Back half of a toy robot's hollow head, which holds the speaker and closes round the trim.

Datum: the ear axis (x), z up, depth rearward from the seam.
- Front half: seam outline 103 mm long, radius 39.3 at the middle, 27.4 at x = ±38.5; a panel 57 mm wide stands 1.3 proud on top. It has a rebate for a 1.1 mm lap, and bosses for 2.3 x 8 mm screws from behind at (±33, ±20).
- Ear discs: 37.4 mm across, with 40.4 mm flanges at x = 48.1 to 49.3.
- Crown strip: 20 mm wide at z = 27, 30 mm from z = 32 up.
- Torso: its top is at z = -38.4, 1.6 mm thick, with an opening for a neck 24 mm wide and 8 mm deep.
- Speaker: 27 mm across, 5 mm thick, on the middle; its clamp takes two 2 x 6 mm screws at x = ±19.
- A child's 30 N push on the head.
- 200,000 a year.

ABS gives a glossy, tough shell and takes tapping screws, and the volume pays for a mould. I turn the seam outline about the ear axis into a barrel and carry the raised panel on over it; this opens toward the seam and leaves the mould in one straight pull. The wall is 1.6 mm, and a 1.1 mm tongue lines up the halves. If the inside kept to the plain barrel, the wall under the raised panel would be 2.9 mm, and so thick a patch can sink and spoil the gloss. So the inside there goes up to 1.3 mm deeper, staying 1.6 mm within the panel's outer edge: straight back from the tongue with a trace of draft, so that the core still pulls out, until the wall is down to 1.6 mm about 10 mm behind the seam, and along under the panel from there. The wall stays thick next to the tongue, on both sides of the crown strip's opening, so each side edge of that opening gets a gate there, to pack it well. A patch at the panel's lower edge, about 19 mm long and up to 5 mm high, stays thick too, as the speaker's ring stands on it; the first mouldings must show whether the gloss holds there.

Four deep wells bring the screw heads to 0.5 mm from the seam, so 8 mm screws reach the front bosses. The ear discs sit in half-round seats 0.1 mm clear a side; ribs just behind their flanges stop them being pushed in. A flange under the neck hooks below the torso's top.

The speaker drops into a ring 2 mm deep and rests on a lip 0.9 mm wide. Two posts for the clamp end 0.3 mm short of its back, so that the clamp bows slightly and presses on it. Posts level with the back would leave the clamp no squeeze, and a speaker a little under 5 mm thick would buzz. Nineteen 1.6 mm holes give 38 mm² for the sound while keeping fingers off the cone.

The part in CadQuery (millimetres):

```python
"""Head rear."""

import math
import cadquery as cq

WALL = 1.6
LAP = 1.1
DRAFT = 1.0
PLAY = 0.1
ROOT = 0.4
HEAD_Z = 187
HEAD_R, HEAD_END, EAR_RING_X, EAR_RING_R = 39.3, 51.5, 38.5, 27.4
HELMET, HELMET_RISE = [(14, 10.3, 14), (24.5, 15, 14), (28.6, 30, 30), (28.6, 50)], 1.3
CROWN = [(10.2, 27, 8), (14.9, 32.4, 6), (14.7, 50)]
EAR_D = 37.4
NECK, NECK_TOP = (12, 8), 148.6  # half width, half depth; top of the torso
LARGE, SMALL = (2.3, 8, 4.4, 1.8, 2.5, 4.8), (2, 6, 3.8, 1.55, 2.2, 4.2)
HEAD_SCREWS = [(33, 20), (-33, 20), (33, -20), (-33, -20)]
SPEAKER_D, SPEAKER_SEAT, SPEAKER_H, SPEAKER_SCREWS = 27, 33, 5, [(19, 0), (-19, 0)]
SQUEEZE = 0.3  # the clamp's posts end so far short of the speaker's back
SOUND_HOLES = [(0, 0, 1), (4.5, 0, 6), (9, 15, 12)]  # radius, first angle, count
Z = cq.Vector(0, 0, 1)
TURNING = cq.Plane((0, 0, 0), (1, 0, 0), (0, 0, -1))  # for profiles turned about X: along the axis, radius toward the seam


def polar(r, degrees, about=(0, 0)):
    return about[0] + r * math.cos(math.radians(degrees)), about[1] + r * math.sin(math.radians(degrees))


def twin(half):
    """A symmetric outline from its right half."""
    return [*half, *((-u, *rest) for u, *rest in reversed(half))]


def oblong(u0, u1, v0, v1, r=0):
    return [(u0, v0, r), (u1, v0, r), (u1, v1, r), (u0, v1, r)]


def outline(corners, w=0, grow=0):
    """A closed wire at depth w through corners (u, v, radius), offset outward by grow."""
    points = [cq.Vector(*c[:2]) for c in corners]
    hand = math.copysign(1, sum(a.cross(b).z for a, b in zip(points, points[1:] + points[:1])))
    bends = []
    for k, (p, corner) in enumerate(zip(points, corners)):
        come, go = p - points[k - 1], points[(k + 1) % len(points)] - p
        a, b = come.normalized(), go.normalized()
        half_turn = math.atan2(a.cross(b).z, a.dot(b)) * hand / 2
        out = (a + b).cross(Z).normalized() * hand
        p = p + out * (grow / math.cos(half_turn))
        r = min(corner[2], 0.48 * min(come.Length, go.Length) / abs(math.tan(half_turn))) if corner[2:] and corner[2] else 0
        r = r and max(r + grow * math.copysign(1, half_turn), 0.2)
        reach, sag = r * abs(math.tan(half_turn)), math.copysign(r / math.cos(half_turn) - r, half_turn)
        bends.append([(q.x, q.y) for q in ([p - a * reach, p - out * sag, p + b * reach] if r else [p])])
    path = cq.Workplane("XZ", origin=(0, w, 0)).moveTo(*bends[0][0])
    for bend, following in zip(bends, bends[1:] + bends[:1]):
        if len(bend) > 1:
            path = path.threePointArc(bend[1], bend[2])
        path = path.lineTo(*following[0])
    return path.close()


def prism(corners, w0, w1, grow=0, draft=0):
    """An outline drawn from depth w0 to w1; with draft it narrows on the way."""
    start = outline(corners, w0, grow)
    if not draft:
        return start.extrude(w0 - w1)
    end = outline(corners, w1, grow - abs(w1 - w0) * math.tan(math.radians(draft)))
    return cq.Workplane(obj=cq.Solid.makeLoft([start.val(), end.val()], True))


def peg(at, d, w0, w1, draft=0):
    """A round pin or hole, d across at depth w0; with draft it narrows toward w1."""
    plane, length = cq.Plane((at[0], w0, at[1]), (0.6, 0, 0.8), (0, w1 - w0, 0)), abs(w1 - w0)
    if draft:
        pin = cq.Solid.makeCone(d / 2, d / 2 - length * math.tan(math.radians(draft)), length)
    else:
        pin = cq.Solid.makeCylinder(d / 2, length)
    return cq.Workplane(obj=pin.moved(cq.Location(plane)))


def rooted(room, ribs, r):
    """A room less the ribs that stand in it, with their roots rounded."""
    for each in ribs:
        body, own_edges = each.val(), cq.Compound.makeCompound(each.edges().vals())

        def is_root(edge):
            """On the rib's surface, but none of the rib's own edges."""
            middle = cq.Vertex.makeVertex(*edge.positionAt(0.5).toTuple())
            return middle.distance(body) < 0.01 < middle.distance(own_edges)

        room = room.cut(each).edges().filter(is_root).fillet(r)
    return room


def layer(w0, w1):
    return prism(oblong(-300, 300, -300, 300), w0, w1)


def barrel(inset):
    """The head's body of revolution."""
    end, ring, step = HEAD_END - inset, EAR_RING_R - inset, EAR_RING_X - 0.2 * inset
    profile = (
        cq.Sketch()
        .segment((step, ring), (end - 1, ring - 0.5))
        .segment((end - 1, ring - 0.5), (end, 16))
        .segment((end, 16), (end, 0))
        .segment((end, 0), (-end, 0))
        .segment((-end, 0), (-end, 16))
        .segment((-end, 16), (1 - end, ring - 0.5))
        .segment((1 - end, ring - 0.5), (-step, ring))
        .arc((-step, ring), (0, HEAD_R - inset), (step, ring))
        .assemble()
        .vertices(cq.selectors.BoxSelector((-60, ring - 0.6, -1), (60, ring - 0.4, 1)))
        .fillet(4.5 - inset)
    )
    return cq.Workplane(TURNING).placeSketch(profile).revolve(360, (0, 0, 0), (1, 0, 0))


def head_form(inset=0):
    under = NECK_TOP - HEAD_Z
    form = barrel(inset).intersect(prism(oblong(-60, 60, under, 60), -3, 45, -inset, DRAFT))
    form = form.union(prism(oblong(-NECK[0], NECK[0], under - 2 * WALL - (5 if inset else 0), -30), -3, NECK[1] - inset, -inset, DRAFT))
    if not inset:
        form = form.union(barrel(-HELMET_RISE).intersect(prism(twin(HELMET), -3, 45, draft=DRAFT)))
        form = form.union(prism(oblong(-NECK[0] - 2, NECK[0] + 2, under - 2 * WALL - 0.2, under - WALL - 0.15), -2.5, NECK[1] + 2, draft=DRAFT))
    return form


def shell(form, blended, wall=WALL):
    """Half a shell with its inner features standing in it, their roots round. The seam laps: this half has the tongue."""
    tongue = form(wall / 2 + 0.05).intersect(layer(-LAP, 1))
    skin = form().cut(layer(-20, 0).cut(tongue))
    return skin.cut(rooted(form(wall), blended, ROOT))


def pilot(at, screw, mouth, floor):
    """The drafted hole in which a tapping screw forms its thread."""
    return peg(at, screw[3] + 0.1, mouth, floor, 0.55)


def post(at, screw=LARGE, top=-2, foot=42):
    """A cored boss for a tapping screw, from depth top out into the wall."""
    return peg(at, screw[5], top, foot, -0.6).cut(pilot(at, screw, top - 1, max(top, 0) + 9.5 * screw[3]))


def sleeve(at, screw=LARGE, top=-2):
    """The wall round a screw well."""
    return peg(at, screw[2] + 2.9, top, 42, -0.6)


def well(at, screw=LARGE, floor=-LAP):
    """The room for a screw's head and driver, and the hole under it."""
    return peg(at, screw[2] + 0.5, floor + WALL, 45, -0.6).union(peg(at, screw[4], floor - 1, floor + 3))


def rib(u0, u1, v0, v1, top=-2, foot=42):
    return prism(oblong(u0, u1, v0, v1), top, foot, draft=-0.55)


def seat(d, u0, u1):
    """A U-shaped seat along X, open toward the seam."""
    return (
        cq.Workplane("YZ", origin=(u0, 0, 0))
        .moveTo(-4, d / 2)
        .lineTo(0, d / 2)
        .threePointArc((d / 2, 0), (0, -d / 2))
        .lineTo(-4, -d / 2)
        .close()
        .extrude(u1 - u0)
    )


def head_openings():
    """For the crown strip and the ear discs."""
    return [prism(twin(CROWN), -3, 42, 0.4, 0.6), *(seat(EAR_D + 2 * PLAY, s * (HEAD_END - 2.3), s * (HEAD_END + 2)) for s in (1, -1))]


def head_half(inside):
    stops = [rib(*sorted((s * 42.5, s * (HEAD_END - 3.5))), z - 0.6, z + 0.6, 14) for s in (1, -1) for z in (9, -9)]
    half = shell(head_form, inside + stops)
    for s in (1, -1):  # the line round each ear ring
        groove = [(s * 41.6, 28), (s * 41.8, 26.9), (s * 42.4, 26.9), (s * 42.6, 28)]
        half = half.cut(cq.Workplane(TURNING).polyline(groove).close().revolve(360, (0, 0, 0), (1, 0, 0)))
    for opening in head_openings():
        half = half.cut(opening)
    return half


ring = (
    peg((0, 0), SPEAKER_D + 2.8, SPEAKER_SEAT - 2, 42, -0.6)
    .cut(peg((0, 0), SPEAKER_D + 0.2, 20, SPEAKER_SEAT))
    .cut(peg((0, 0), SPEAKER_D - 1.6, 30, 43, 0.6))
)
inside = [sleeve(at) for at in HEAD_SCREWS] + [post(at, SMALL, SPEAKER_SEAT - SPEAKER_H + SQUEEZE) for at in SPEAKER_SCREWS]

# The hollow under the raised panel keeps the wall even. It runs straight back from just inside the tongue, so that the core pulls out, and spares the foot of the speaker's ring
sag = HEAD_R - EAR_RING_R
arc = ((EAR_RING_X - 0.2 * WALL) ** 2 + sag**2) / (2 * sag)  # radius of the wall's inner outline at the seam
hollow = (
    barrel(WALL - HELMET_RISE)
    .intersect(prism(twin(HELMET), -3, 45, -WALL, DRAFT))
    .intersect(peg((0, HEAD_R - WALL - arc), 2 * arc - 0.1, -2, 45, 0.5))
    .cut(peg((0, 0), SPEAKER_D + 4.4, 25, 45, -0.6))
)
part = head_half(inside + [ring]).cut(hollow)
for at in HEAD_SCREWS:
    part = part.cut(well(at))
for r, first, count in SOUND_HOLES:
    for k in range(count):
        part = part.cut(peg(polar(r, first + 360 * k / count), 1.6, SPEAKER_SEAT, 45))

result = part
```
